Wooden drawers in a wardrobe chest slide on the lower edges of their sides. I need the left side; three a case, 900 a year. Datums are the rear face of the drawer's front, and the side's lower edge and outer face.

The opening is 226 high, and the case ends 455 behind the datum. The front is 19 thick, and the joint mustn't show on its face. A 6 mm bottom lies 14 up. The drawer's back has a 6 mm tongue, 380 to 386 behind the datum. Both may enter the side by 4. The inner faces of the two sides are 373 apart and the opening is 394 wide, with at least 1 of play a side.

The drawer opens 280, and then hangs by what is still in the case. It holds 7 kg, and someone may lean on it: 335 N on this side where it crosses the rail. Wood here changes by up to 6 points of moisture.

Height is set by damp. Quarter-sawn cedar of this width swells about 2, so the side is 223.5 high and leaves 2.5 in the opening. At 9 thick it keeps 5 behind the 4 deep grooves for bottom and back, and 1.5 of play outside.

It runs on to 452, 66 past the back's groove. That extra length stays in the case when the drawer is open and steadies it.

Seven dovetails, 8 long and 20 wide at their tips, hold the front against a pull. They are 6 thick, and the board's end itself sits 1.5 into the front, which sets the drawer's width. The tails are routed with the board lying flat, and a 4 hole at each root clears the corner that the cutter can't reach.

Bending is slight in so deep a board. All running faces are waxed.

The model, in FreeCAD:

```python
"""Left drawer side."""

import math

import FreeCAD as App
import Part
from FreeCAD import Vector

BOARD, PLY, THICK_PLY = 19, 6, 12  # plywood is faced with aromatic cedar, and sanded to these sizes
FIT = 0.2  # room for glue in mortises and grooves
TENON = 6
LEDGE = 13.5
DEPTH, BACK_T = 483, 18  # the thick back is the counterweight to open doors and drawers
REAR = DEPTH - BACK_T
DRAWER_PITCH, DRAWER_RAIL_H = 265, 2 * LEDGE + THICK_PLY
PROUD = 9
DRAWER_SIDE = 9
DRAWER_INSIDE = 380
DRAWER_END = REAR - 3
TAIL_PITCH = 32
TAIL_W = 20
TAIL_L = 8
TAIL_T = 6
TAIL_ANGLE = 8
SIDE_SEAT, ROOT_D, ROOT_OFFSET = 1.5, 4, 1.3  # the tails are routed lying flat, with a relief at each root
BOTTOM_Z, DADO = 14, 4
HEADROOM = 2.5  # the sides are quarter-sawn: 6 points of moisture take 2 of it
OPENING_H = DRAWER_PITCH - DRAWER_RAIL_H
DRAWER_H = OPENING_H - HEADROOM
DRAWER_Y = BOARD - PROUD


def about(middle, size):
    return middle - size / 2, middle + size / 2


def block(xs, ys, zs):
    """The box between these limits."""
    limits = (xs, ys, zs)
    return Part.makeBox(*(b - a for a, b in limits), Vector(*(a for a, b in limits)))


BOTTOM_GROOVE = about(BOTTOM_Z + PLY / 2, PLY + FIT)
TAILS = [DRAWER_H / 2 + i * TAIL_PITCH for i in range(-3, 4)]
ROOT_Z = TAIL_W / 2 - TAIL_L * math.tan(math.radians(TAIL_ANGLE)) + ROOT_OFFSET
ROOTS = [(-SIDE_SEAT - ROOT_OFFSET, z + s * ROOT_Z) for z in TAILS for s in (-1, 1)]


def tail(z):
    tip, neck = TAIL_W / 2, ROOT_Z - ROOT_OFFSET
    tail_profile = Part.makePolygon([
        Vector(0, -SIDE_SEAT, z - neck),
        Vector(0, -SIDE_SEAT, z + neck),
        Vector(0, -SIDE_SEAT - TAIL_L, z + tip),
        Vector(0, -SIDE_SEAT - TAIL_L, z - tip),
        Vector(0, -SIDE_SEAT, z - neck),
    ])
    return Part.Face(tail_profile).extrude(Vector(TAIL_T, 0, 0))


tails = [tail(z) for z in TAILS]
roots = [Part.makeCylinder(ROOT_D / 2, DRAWER_SIDE, Vector(0, y, z), Vector(1, 0, 0)) for y, z in ROOTS]

result = (
    block((0, DRAWER_SIDE), (-SIDE_SEAT, DRAWER_END - DRAWER_Y), (0, DRAWER_H))
    .multiFuse(tails)
    .removeSplitter()
    .cut(roots)
    .cut(block((DRAWER_SIDE - DADO, DRAWER_SIDE), (-BOARD, DRAWER_END), BOTTOM_GROOVE))
    .cut(block((DRAWER_SIDE - DADO, DRAWER_SIDE), about(DRAWER_INSIDE + TENON / 2, TENON + FIT), (0, DRAWER_H)))
    .removeSplitter()
)
Part.show(result)
```
